- Job: hold down the spring of a folding arm's detent, on top of the arm's pivot.
- Datum: the pivot's flat end, z up along its axis.
- Pivot: 8.7 mm round with two flats 6.6 mm apart, at x ±3.3. Pilots for 1.4 mm screws at y ±2.85. Between them is a wire slot, 4.6 mm along x by 2.6 mm, which must stay open.
- Wave spring: 11.4 mm outside, 9.4 inside, standing round the pivot from z -1.8 to 0. It pushes up with 12 N at rest, at 6 N/mm.
- Under the spring, a toothed disc rises 0.45 mm each time that the arm is folded. It must never rise by more than 0.7 mm.
- The cap turns with the arm, through 100°; the wires above it twist.
- Room: 6 mm all round the axis.
- Quantity: four per drone, 800,000 a year.

The load is small: 12 N at rest, and 12 + 0.7 x 6 = 16 N at the disc's limit, shared by two screws. A 1.0 mm disc of moulded ABS is enough, and it costs little at 800,000 a year.

It is 11 mm across. That covers most of the spring's width and leaves 0.5 mm of room all round to turn in. The top edge has a 0.5 mm chamfer.

Two lugs reach 1.1 mm down beside the pivot's flats, with 0.1 mm of clearance, and do three jobs. They clock the cap, so its holes meet the pilots and the wire slot. Their outer faces lie on a 9.1 mm circle, 0.15 mm inside the spring, and centre it. Their ends stand 0.7 mm above the resting disc and so limit its lift.

The slot for the wires repeats the pivot's 4.6 x 2.6 mm opening. All features run along the axis, so the tool is a plain two-part one.

The model, in CadQuery:

```python
"""Hinge cap. Holds the spring down, and so the arm up. Two lugs beside the pivot's flats clock it, centre the spring and end the disc's lift."""

import cadquery as cq

THIN = 1.0  # covers and ribs
SMALL = dict(d=1.4, head=2.7, high=1.15, pilot=1.1, clear=1.6, boss=3.1, well=3.2, length=4)
PIVOT_FLATS = 6.6
CAP_SCREW_R = 2.85
WIRE_SLOT = (4.6, 2.6)  # passes a motor's Pico-EZmate plug, 4.2 x 1.15
DISC = dict(d=11.4, thick=1.2, tooth=1.15, land=0.6, flank=35, play=0.15, travel=(-0.7, 0.7))
SPRING = dict(outer=11.4, inner=9.4, free=3.8, fitted=1.8, rate=6)
CAP_D = 11

CAP_SCREWS = [(0, CAP_SCREW_R), (0, -CAP_SCREW_R)]
WIRE_WAY = cq.Sketch().rect(*WIRE_SLOT).vertices().fillet(0.8)

lugs = (
    cq.Sketch()
    .circle(SPRING["inner"] / 2 - 0.15)
    .rect(CAP_D, 3, mode="i")
    .rect(PIVOT_FLATS + 0.2, CAP_D, mode="s")
)

cap = (
    cq.Workplane("XY")
    .circle(CAP_D / 2)
    .extrude(THIN)
    .faces(">Z")
    .edges()
    .chamfer(THIN / 2)
    .union(cq.Workplane("XY").placeSketch(lugs).extrude(DISC["travel"][1] - SPRING["fitted"]))
    .cut(cq.Workplane("XY", origin=(0, 0, -1)).placeSketch(WIRE_WAY).extrude(3))
    .cut(cq.Workplane("XY", origin=(0, 0, -1)).pushPoints(CAP_SCREWS).circle(SMALL["clear"] / 2).extrude(3))
)

result = cap
```
